A spring closer hangs inside a refrigerator door, on the hinge axis, and must draw out upward for repair. The door is filled with rigid foam. Design the part that keeps a clear room for the closer in this foam and passes its torque to the door.

The closer's cam is 26.4 mm square, slides 12 mm up and down, and must not turn in the door. It pushes round with up to 6 N m, when the door is pulled open. Its top bearing, 26.8 mm square, plugs in from above; the rest is at most 26 mm across.

Heights are from the door's top, where the room opens. The shaft's lower end hangs at 235 mm. If its top screw is removed, the shaft must sink by less than 4 mm, or its square end leaves the bracket above. A bought plug, reaching 8 mm inside, closes the bottom against foam and holds the grease.

The door's shell is 21 mm from the axis at its nearest. Keep the pressure on the foam below 0.1 MPa. This part can never be replaced. 2,000 a year.

Square tube does both jobs at once: it keeps the foam out, and its flat walls stop the cam from turning while letting it slide. I saw it from stock, 30 × 30 × 1.5 mm in S235, and zinc plate it because it stays in the door for good. Ordinary welded tube has a seam bead inside, which can stand in further than the cam's play and jam it. So the tube must be ordered with this bead removed and at least 26.9 mm clear inside, which also lets the top bearing in.

The inside is 27 mm, which gives the 26.4 mm cam 0.3 mm of play on each side. The outside stays 6 mm clear of the door's shell.

The square outside also grips the foam. With the pressure rising from the middle of each face to its corner, 6,000 N mm / (4 × ½ × 15 × 10 × 244.5 mm³) = 0.08 MPa, under the 0.1 MPa allowed.

The length is 244.5 mm: 235 mm to the shaft's end, 1.5 mm of gap and 8 mm for the plug. With its screw out, the shaft sinks 1.5 mm and stands on the plug, its square still in the bracket. A tube 3 mm longer would let the square drop out.

The part in CadQuery (millimetres):

```python
"""Closer tube.

z = 0 is its lower end and z points up; the door's top is at z = 244.5.
ROOF (the underside of the bracket above) and DOOR_Z are heights above the floor.
"""

import cadquery as cq

ROOF = 1855
DOOR_Z = (155, 1845)
CLOSER_W = 30
CLOSER_T = 1.5
SHAFT_L = 245
PLUG_H = 8
CLOSER_Z = ROOF - SHAFT_L - 1.5 - PLUG_H  # without its screw the shaft stands on the plug, its square still in the bracket
CLOSER_L = DOOR_Z[1] - CLOSER_Z

result = (
    cq.Workplane("XY")
    .rect(CLOSER_W, CLOSER_W)
    .rect(CLOSER_W - 2 * CLOSER_T, CLOSER_W - 2 * CLOSER_T)
    .extrude(CLOSER_L)
)
```
